A satellite receiver, 44 mm square with a patch antenna, needs a conducting surface beneath it that reaches well past its edges, and 60,000 of these are wanted a year. Measured from the receiver's centre, with y to the rear, the piece lies flat on a plastic panel inside a gasket whose inner edge is at y 49 (103 mm wide there) and y −46 (85 mm wide). Four 3.9 mm screws at (±32, 30) and (±28, −30) pass up through it into a cover whose posts press on it, the receiver's lead goes down at (0, 34), and a moulding stub of the panel stands at (0, −30); the space is dry.

All it has to do is conduct, lie flat and fill the space, so it is a flat blank of 1 mm galvanised steel, pierced and blanked in one stroke of a compound die. One stroke also keeps the holes true to the outline.

The outline is a trapezoid, 92 mm wide at the rear, 78 at the front and 86 long. It reaches at least 17 mm past the receiver on every side and stays at least 3 mm inside the gasket. The screw holes are 4.4 mm, which lets 3.9 mm screws find the cover's posts. The lead and the moulding stub each get a 10 mm hole. Once the cover is screwed down, its posts clamp the plate to the panel, so it needs no fixing of its own.

The part in build123d (millimetres):

```python
"""Ground plane. The receiver's centre lies at (0, -70), with y to the rear."""

import math
from build123d import *

CAP_SCREWS = [(32, -40), (28, -100)]
PLANE = 1
LEAD_HOLE = (0, -36)
LID_SPRUE = (0, -100)


def both(half):
    """A left half and its mirror image."""
    return list(half) + [(-p[0], *p[1:]) for p in reversed(half) if p[0]]


def outline(corners, z=0, grow=0):
    """The closed wire through corners (x, y, radius) at height z, grown outward."""
    points, count = [Vector(c[0], c[1], z) for c in corners], len(corners)
    sense = math.copysign(1, sum(points[k - 1].cross(points[k]).Z for k in range(count)))
    ways = [(points[k] - points[k - 1]).normalized() for k in range(count)]
    runs = []
    for k, corner in enumerate(corners):
        a, b = ways[k], ways[(k + 1) % count]
        out = Vector(a.Y + b.Y, -a.X - b.X) * (sense / (1 + a.dot(b)))
        point, turn = points[k] + out * grow, math.atan2(a.cross(b).Z * sense, a.dot(b))
        if len(corner) > 2 and corner[2] and abs(turn) > 1e-4:
            r = max(corner[2] + math.copysign(1, turn) * grow, 0.4)
            leg = r * math.tan(abs(turn) / 2)
            runs.append((point - a * leg, point + (b - a).normalized() * (r / math.cos(turn / 2) - r), point + b * leg))
        else:
            runs.append((point,))
    edges = []
    for run, following in zip(runs, runs[1:] + runs[:1]):
        edges += [Edge.make_three_point_arc(*run)] if len(run) > 1 else []
        edges.append(Edge.make_line(run[-1], following[0]))
    return Wire(edges)


def plan(corners, z=0, grow=0):
    return Face(outline(corners, z, grow))


def pairs(places):
    """Each place on the left and on the right."""
    return [(side * p[0], *p[1:]) for p in places for side in (1, -1)]


def plane_outline():
    return both([(46, -24, 5), (39, -110, 10)])


with BuildPart() as plate:
    extrude(plan(plane_outline()), PLANE, dir=(0, 0, 1))
    with Locations(*pairs(CAP_SCREWS)):
        Hole(2.2)
    with Locations(LEAD_HOLE, LID_SPRUE):  # the second clears the moulding stub of the panel beneath
        Hole(5)

result = plate.part
```
